On one arm of our spraying drone, four leads pass from the arm's tube into the electronics well. Please design what closes the hole round them against spray mist and dust.

The hole is round, 20 mm across, in a plastic wall 3.3 mm thick. From its centre, as (across, up), the leads sit at (5.8, 1.2) and (0.3, 1), both 4 mm thick; at (3, 6), 2.5 mm thick; and at (-3.5, 5.5), 3.5 mm thick. On the arm's side the tube's end stands against the wall, with a bore 32 mm across flats. The well's side is free.

The leads are drawn through first, with their plugs already on, and the plugs are much bigger than the leads. The closure has to go on afterwards and come off again for repairs. It carries no load beyond the leads' own tug. One per aircraft, 1,000 a year.

Rubber can seal against both the wall and the leads by its own squeeze, so this is one piece of EPDM, which stands water-based sprays and weather. It is pressed from a weighed charge in a simple mould.

The middle is 20.3 mm across for the 20 mm hole. A lip 1.2 mm high and 1.2 mm thick on each face holds it in the wall. At 22.4 mm across, the outer lip stays well inside the tube's bore.

Each lead has its own hole, moulded 2.5 % under size so that it grips: 3.9 mm for the two thick leads. The thinnest web, between those two, is 5.5 - 3.9 = 1.6 mm.

The plugs can't pass these holes. So a knife slits the rubber from each hole to the rim after moulding, and the grommet is laid round the leads and pushed in. The hole in the wall then presses the slits shut.

The part in OpenSCAD (millimetres):

```openscad
// Mast grommet.

$fn = 96;

eps = 0.01;

DRAFT = 0.7;
GRIP = 0.975;
RIB_TOP = 25;
WELL_R = 58;
WIRE_HOLE = 20;
LIP = 1.2;
ARM_LEAD = 4;
SIGNAL_LEAD = 2.5;
// Each lead: diameter, x, y
ARM_LEADS = [
    [ARM_LEAD, 5.8, 1.2],   // plus
    [ARM_LEAD, 0.3, 1],     // minus
    [SIGNAL_LEAD, 3, 6]     // signal
];
MAST_LEADS = concat(ARM_LEADS, [[3.5, -3.5, 5.5]]);  // antenna
INNER_FROM = 61;

WELL_WALL = INNER_FROM - WELL_R + RIB_TOP * tan(DRAFT);

module wire_hole(grown) {
    circle(d = WIRE_HOLE + 2 * grown);
}

module grommet(wall, leads) {
    difference() {
        union() {
            translate([0, 0, -eps])
                linear_extrude(wall + 2 * eps) wire_hole(0.15);
            for (z = [-LIP, wall])
                translate([0, 0, z])
                    linear_extrude(LIP) wire_hole(LIP);
        }
        for (lead = leads)
            translate([lead[1], lead[2], -LIP - eps])
                cylinder(d = lead[0] * GRIP, h = wall + 2 * LIP + 2 * eps);
    }
}

grommet(WELL_WALL, MAST_LEADS);
```
